- **Job:** in a plate heat exchanger, carry a liquid gallery across the dry 2 mm gap between a flat end cover and a 0.3 mm pressed plate, and back the corner there.
- **Datum:** the gallery axis. Cover and plate have 14 mm holes on it, and a fitting's 13.8 mm spigot passes through both.
- **Plate:** towards its middle, ribs begin 12.5 mm from the axis. The outer corner is flat. At the rear, a skirt rises 16.7 mm away at the long side and 14.7 mm at the end, with a 9.7 mm corner and 0.6 mm bend; at the front it leads away.
- **Places:** two upper corners and one lower, mirrored.
- **Loads:** 12 bar inside, air outside; 15 Nm from a hose port at the upper corners.
- **Environment:** water with up to 30% glycol, 5 to 120 °C, after copper brazing near 1,120 °C.
- **Quantity:** 60,000 a year.

The gap has to become a sealed passage and a stiff corner at once, so one flat piece does both. I stamp it from 304 strip, which stands the furnace and the liquids and suits 60,000 a year.

It is 1.95 mm thick. A 0.05 mm copper foil makes up the 2 mm, so the flat faces braze without an open gap.

The 14 mm hole leaves 0.1 mm a side round the spigot, which centres the ring. Towards the ribs the outline is a 12 mm radius, 0.5 mm clear of them. That leaves a 5 mm web, where 12 bar causes only about 1.2 × (12² + 7²) / (12² − 7²) = 2.4 MPa, at the bore.

A plain round ring would leave thin plate free to flex between its edge and the skirt whenever a hose pulls on the port. I therefore fill the outer corner, to about where the skirt's bend begins.

Both faces are flat, so turned over it fits the lower corner.

The model, in build123d:

```python
"""Spacer ring. Carries a gallery across the dry room under a cover, and ties the cover's corner to the skirt"""

from build123d import *

DEPTH = 2
FOIL = 0.05
LENGTH, WIDTH, CORNER = 150, 78, 10  # at the root of the skirt
HOLE_X, HOLE_Y = 22, 60
LAND_D = 25
SMALL_SEAT = 14
SPACER = DEPTH - FOIL
SPACER_D, SPACER_INSET = LAND_D - 1, 0.7  # clear of the ribs, and out to the skirt's bend
SPACER_BACK_X, SPACER_BACK_Y, SPACER_R = 10.5, 2.5, 1.5  # how far its corner reaches back past the hole


def spacer_outline():
    """The land round an upper gallery and the whole corner beyond it, about the gallery's axis."""
    with BuildSketch() as outline:
        with Locations((-HOLE_X, -HOLE_Y)):
            RectangleRounded(WIDTH - 2 * SPACER_INSET, LENGTH - 2 * SPACER_INSET, CORNER - SPACER_INSET)
        with Locations((-SPACER_BACK_X, -SPACER_BACK_Y)):
            Rectangle(WIDTH, WIDTH, align=Align.MIN, mode=Mode.INTERSECT)
        Circle(SPACER_D / 2)
        fillet(outline.vertices().sort_by_distance((WIDTH, WIDTH))[2:], SPACER_R)
    return outline.sketch


thickness = SPACER

outline = spacer_outline()
with BuildPart() as ring:
    extrude(outline, thickness)
    Hole(SMALL_SEAT / 2)

result = ring.part
```
